This part carries a robot's shoulder reducer on top of its barrel. Heights are from the reducer's lower face, angles from the rear.

- Reducer: output flange 204 mm across. Six M16 threads lie 78 mm from the axis, 14° either side of 60°, 180° and 300°, with a 10 mm pin at 60° on that radius. An O-ring of 186 mm bore and 3 mm cord seals the face.
- The reducer's input gear ends in a 12 mm journal down to -12.5, which needs a needle bearing 16 mm outside and 10 long.
- Barrel: top face at -24, 402 mm across, bore 270. Twelve 13.5 mm holes lie on a 316 mm circle from 15°, and a 10 mm pin at 0°.
- The column below comes up to -58.
- Old grease must drain to the outside.
- A 6 mm gauge pin enters the rim at 90°.
- Loads: 2.3 kN m of twist, 2.0 kN m of tilt. 100 a year.

The reducer's centring, its seal and the gear's bearing all meet in one face, so they belong in one piece. It is plasma-cut from S355, milled on both sides, and its pilot and bearing seat are ground true to each other.

The disc is 27 mm thick, with a 3 mm deep pilot for the reducer and an 8 mm spigot below that guides it into the barrel. The M16 screws thus clamp 32 mm of steel. Twist loads each with 2.3 kN m / (6 x 0.078 m) = 4.9 kN, which friction carries. Their heads, on hardened washers 2.5 mm thick, hang in the barrel's bore, 7.5 mm clear of the column.

The bearing's seat is 14 mm deep, so the gear's tip ends 1.5 mm above its floor. Grease falls into a hole 72 mm from the axis and leaves through a cross-drilling to an M14 plug in the rim, between two of the M12 threads. The O-ring runs outside the M16 screws, whose holes open into the barrel, so it does not keep grease out of them. A ring of liquid gasket round each screw, between the clamped faces, must do that.

The model, in OpenSCAD:

```openscad
// Barrel top. Its origin is on the barrel's top face, 24 mm below the reducer's lower face.

$fn = 96;
ROUND_FN = 360;  // for the large radii
eps = 0.01;

LEAD_IN = 1;  // chamfer on bores and spigots
EDGE_BREAK = 0.5;
LOOSE = 0.3;
DOWEL = [10, 24];  // stands half in either piece
DOWEL_ROOM = 3;
ZERO_PIN = [6, 8];  // at a joint's zero, a gauge with two pins enters a hole in each of its halves

CROWN_D = 402;
CROWN_BORE = 270;
CROWN_PCD = 316;
CROWN_SCREW = 12;
TOP_T = 27;
TOP_SPIGOT = 8;
PILOT_DEPTH = 3;
FACE_Z = TOP_T - PILOT_DEPTH;  // the reducer's output face

NEEDLE_D = 16;
NEEDLE_SEAT = 14;
HOUSING_EDGE = 4;
CORD = 3;
GROOVE = [4, 2.3];

// the shoulder's reducer
CARRIER = 204;
RING = 186;  // bore of the O-ring on the output face
OUT_R = 78;
OUT_HALF_ANGLE = 14;  // half the angle of each pair of screws
OUT_CLEARANCE = 17.5;

// old grease leaves from under a crank's gear, out to the barrel's rim
DRAIN_ANGLE = 120;
DRAIN_Z = 11;
DRAIN_R = 72;
DRAIN_D = 13;
PLUG_D = 14;
PLUG_CORE = 12.5;
PLUG_DEPTH = 12;


module polar(r, angle, z = 0) {
    rotate(angle) translate([r, 0, z]) children();
}

// A mouth on the drum's side, z on the way out of it.
module on_round(angle, z) {
    polar(CROWN_D / 2, angle, z) rotate([0, 90, 0]) children();
}

// A hole down from its mouth at the origin.
module hole(d, depth) {
    translate([0, 0, -depth]) cylinder(d = d, h = depth + eps);
}

module body() {
    r = CROWN_D / 2;
    spigot_r = (CROWN_BORE - LOOSE) / 2;
    groove_r = RING / 2 + CORD / 2;

    rotate_extrude($fn = ROUND_FN)
        polygon(concat(
            // spigot
            [[0, -TOP_SPIGOT],
             [spigot_r - LEAD_IN, -TOP_SPIGOT],
             [spigot_r, LEAD_IN - TOP_SPIGOT],
             [spigot_r, 0],
             [r, 0]],
            // rounded rim
            [for (i = [0 : 24]) let (a = 90 * i / 24)
                [r - HOUSING_EDGE + HOUSING_EDGE * cos(a),
                 TOP_T - HOUSING_EDGE + HOUSING_EDGE * sin(a)]],
            // pilot
            [[CARRIER / 2 + LEAD_IN, TOP_T],
             [CARRIER / 2, TOP_T - LEAD_IN],
             [CARRIER / 2, FACE_Z]],
            // O-ring groove
            [[groove_r + GROOVE[0] / 2, FACE_Z],
             [groove_r + GROOVE[0] / 2, FACE_Z - GROOVE[1]],
             [groove_r - GROOVE[0] / 2, FACE_Z - GROOVE[1]],
             [groove_r - GROOVE[0] / 2, FACE_Z]],
            // seat of the pinion's needle bearing
            [[NEEDLE_D / 2 + LEAD_IN, FACE_Z],
             [NEEDLE_D / 2, FACE_Z - LEAD_IN],
             [NEEDLE_D / 2, FACE_Z - NEEDLE_SEAT],
             [0, FACE_Z - NEEDLE_SEAT]]
        ));
}

module top_holes() {
    // tapped holes of the crown, with their mouths chamfered
    for (k = [0 : 11])
        polar(CROWN_PCD / 2, 15 + 30 * k, TOP_T) {
            hole(CROWN_SCREW, TOP_T + eps);
            translate([0, 0, -EDGE_BREAK])
                cylinder(r1 = CROWN_SCREW / 2, r2 = CROWN_SCREW / 2 + EDGE_BREAK + eps, h = EDGE_BREAK + eps);
        }

    // screws into the reducer's carrier
    for (k = [0 : 2], side = [-1, 1])
        polar(OUT_R, 60 + 120 * k + side * OUT_HALF_ANGLE, FACE_Z)
            hole(OUT_CLEARANCE, FACE_Z + TOP_SPIGOT + eps);
}

module top_pins() {
    depth = DOWEL[1] / 2 + DOWEL_ROOM;
    polar(CROWN_PCD / 2, 0) rotate([180, 0, 0]) hole(DOWEL[0], depth);
    polar(OUT_R, 60, FACE_Z) hole(DOWEL[0], depth);
}

module top_drain() {
    polar(DRAIN_R, DRAIN_ANGLE, FACE_Z) hole(DRAIN_D, FACE_Z - DRAIN_Z + 7);
    on_round(DRAIN_ANGLE, DRAIN_Z) {
        hole(PLUG_CORE, CROWN_D / 2 - DRAIN_R);
        hole(PLUG_D, PLUG_DEPTH);
    }
}

module top_zero() {
    on_round(90, 12) hole(ZERO_PIN[0], ZERO_PIN[1]);
}

difference() {
    body();
    top_holes();
    top_pins();
    top_drain();
    top_zero();
}
```
